At both ends of a robot's upper arm, a ring of countersunk screws lies in a groove round the seam. Something has to cover them.

- Groove: floor 111.6 mm in diameter, 7 mm wide. Its edges are 113.4 mm across on the seam's side and 114 on the other.
- In the floor: twenty flush M3 heads, 5.6 mm across, on the groove's middle line.
- The cover keeps dust and splashes off the heads, stays put while the arm swings, and may stand up to 1 mm proud of the 114 mm skin.
- No sharp edge, as people work beside it.
- A fitter takes it off without tools, moves it aside along the arm, and uses it again.
- 0 to 45 °C.
- Two an arm, 2,000 a year.

Removal without tools and reuse call for an elastic ring, so this is a plain silicone band, pressed in a two-part mould.

Its bore is 110.6 mm, 1 mm under the groove's floor. That stretches it by 0.9% in place, enough to hold without glue. To pass the 114 mm edge it stretches by 3%, which fingers manage.

The band fills the groove's 7 mm and so covers the 5.6 mm heads with 0.7 mm to spare on each side. It is moulded 114 mm outside, 1.7 mm thick; stretched over the floor it stands about 0.5 mm proud, within the 1 mm allowed. Both outer edges are chamfered by 0.3 mm, so that a sleeve slides over them.

The part in CadQuery (millimetres):

```python
"""Arm band."""

import cadquery as cq

ARM_SEAM_D = 114
ARM_SEAM_BAND = 7
BAND_T = 1.2
BAND_STRETCH = 1

bore = ARM_SEAM_D - 2 * BAND_T - BAND_STRETCH

piece = (
    cq.Workplane("XY")
    .circle(ARM_SEAM_D / 2)
    .extrude(ARM_SEAM_BAND)
    .edges("%CIRCLE")
    .chamfer(0.3)
    .faces(">Z")
    .workplane()
    .hole(bore)
)

result = piece
```
